- Main half of a four-roller pump rotor, carried and driven only by a motor shaft.
- Datum: the shaft's free end; heights toward the motor (mm). Up to 6 is free beyond the end.
- Shaft: 5 across, with a flat 2 off the axis for at least 12 from the end. The rotor must find its height by itself and not work loose.
- Four steel axles, 3 x 16, on a 12.5 radius; rollers on them 8 across, 11.7 long.
- A separate flange, inner face at height 16.3, carries the axles' far ends. This part must centre it, turn it and hold it removably.
- Track lips, 5.1 to 15.6 high, come in to about 17 from the axis; the rotor must overlap them to keep the tube in.
- Load: 46 N radially on one roller, at 500 rpm.
- 10,000 a year.

Glass-filled nylon is stiff enough to hold the axles true, and moulding forms the D bore directly.

- The bore is blind. Pushed home, its floor stands on the shaft's end and sets the height. A crown closes it with 1.5 mm.
- The first 5 mm of bore are straight, 5.05 across, for a close fit. Beyond that it is drafted; the flat ends after 12 mm and the bore is round.
- The cap is 35 across, so it overlaps the lips by about 0.5. It is 3.5 thick, and its inner face clears them by 0.8.
- Axles press into holes of 2.97, 2 deep.
- The 12 mm hub has two lobes with pilot holes for the flange's screws, 1.1 clear of the rollers. A third boss, between two rollers, is tapped M3 for a set screw on the shaft's flat. The uneven outline runs 1 mm past the flange's inner face, so it centres and keys the flange one way round.

The model, in build123d:

```python
"""Rotor body. z = 0 is the cap's outer face and z runs toward the motor; the shaft's free end is at z = -0.8."""

from build123d import *

BACK = 21
RIB = 1.5
DRAFT = 0.5
PLAY = 0.2
ROTOR_D = 35
DISC_T = 3.5
ROTOR_GAP = 12
ROTOR_Z = -2.2  # height of the cap's outer face where the motor's face is at BACK; the cap then clears the track's lips by 0.8
SHAFT_D, SHAFT_L, SHAFT_FLAT = 5, 24, 2  # the D shaft of a NEMA 17 motor
BORE_SEAT, BORE_FLAT, FIT = 5, 12, 0.05  # the shaft fits the bore's seat and the flange
BORE_FLOOR = BACK - SHAFT_L - ROTOR_Z  # pushed home on the shaft's end, the rotor stands at its height
CROWN_D, CROWN_H = 10, RIB - BORE_FLOOR  # closes the bore
HUB_D, LOBE_W, SPIGOT = 12, 5.4, 1
HUB_TOP = DISC_T + ROTOR_GAP + SPIGOT
AXLE_D = 3
AXLE_L = 16
AXLE_PRESS = 0.03
AXLE_DEEP = (AXLE_L - ROTOR_GAP) / 2
ROLLER_CIRCLE = 12.5
ROLLERS = 4
ROTOR_SCREW = (1.6, 6)
ROTOR_SCREW_R = 4.6
SET_ANGLE, SET_Z, SET_L, SET_BOSS = -45, 6.5, 8, 6  # between two rollers, and clear of the screws' holes
SET_R = SHAFT_FLAT + SET_L


def level(z):
    return Plane.XY.offset(z)


def hub_outline(grow=0):
    """The hub's end, with lobes for the two screws and the set screw; it keys the flange one way round."""
    with BuildSketch() as hub:
        Circle(HUB_D / 2 + grow)
        SlotCenterToCenter(2 * ROTOR_SCREW_R, LOBE_W + 2 * grow)
        Rectangle(SET_R + grow, SET_BOSS + 2 * grow, rotation=SET_ANGLE, align=(Align.MIN, Align.CENTER))
    return hub.sketch


def rotor_blank():
    """The rotor body as moulded: cap and hub, with a blind D bore that takes the torque."""
    with BuildPart() as blank:
        with BuildSketch(level(DISC_T)):
            Circle(ROTOR_D / 2)
        extrude(amount=-DISC_T, taper=DRAFT)
        chamfer(blank.edges().sort_by(Axis.Z)[0], 1.5)
        with BuildSketch():
            Circle(CROWN_D / 2 + CROWN_H / 2)
        extrude(amount=-CROWN_H, taper=30)
        with BuildSketch(level(DISC_T)):
            add(hub_outline(0.1))
        extrude(amount=HUB_TOP - DISC_T, taper=DRAFT)
        # the bore: a straight seat at its floor, then drafted, and round beyond the shaft's flat
        with BuildSketch(level(BORE_FLOOR + BORE_SEAT)) as seat:
            Circle((SHAFT_D + FIT) / 2)
            with PolarLocations(SHAFT_FLAT + FIT / 2, 1, SET_ANGLE):
                Rectangle(1, SHAFT_D, align=(Align.MIN, Align.CENTER), mode=Mode.SUBTRACT)
        extrude(amount=-BORE_SEAT, mode=Mode.SUBTRACT)
        extrude(seat.sketch, amount=BORE_FLAT - BORE_SEAT, taper=-DRAFT, mode=Mode.SUBTRACT)
        with BuildSketch(level(BORE_FLOOR + BORE_FLAT)):
            Circle((SHAFT_D + PLAY) / 2)
        extrude(amount=HUB_TOP, taper=-DRAFT, mode=Mode.SUBTRACT)
        with Locations(level(HUB_TOP)), PolarLocations(ROTOR_SCREW_R, 2):
            Hole(0.85 * ROTOR_SCREW[0] / 2, ROTOR_SCREW[1])
        with Locations(level(DISC_T)), PolarLocations(ROLLER_CIRCLE, ROLLERS):
            Hole((AXLE_D - AXLE_PRESS) / 2, AXLE_DEEP)
    return blank.part


with BuildPart() as rotor:
    add(rotor_blank())
    with BuildSketch(Plane.YZ.rotated((0, 0, SET_ANGLE))), Locations((0, SET_Z)):
        Circle(1.5)  # M3
    extrude(amount=SET_R + 1, mode=Mode.SUBTRACT)

result = rotor.part
```
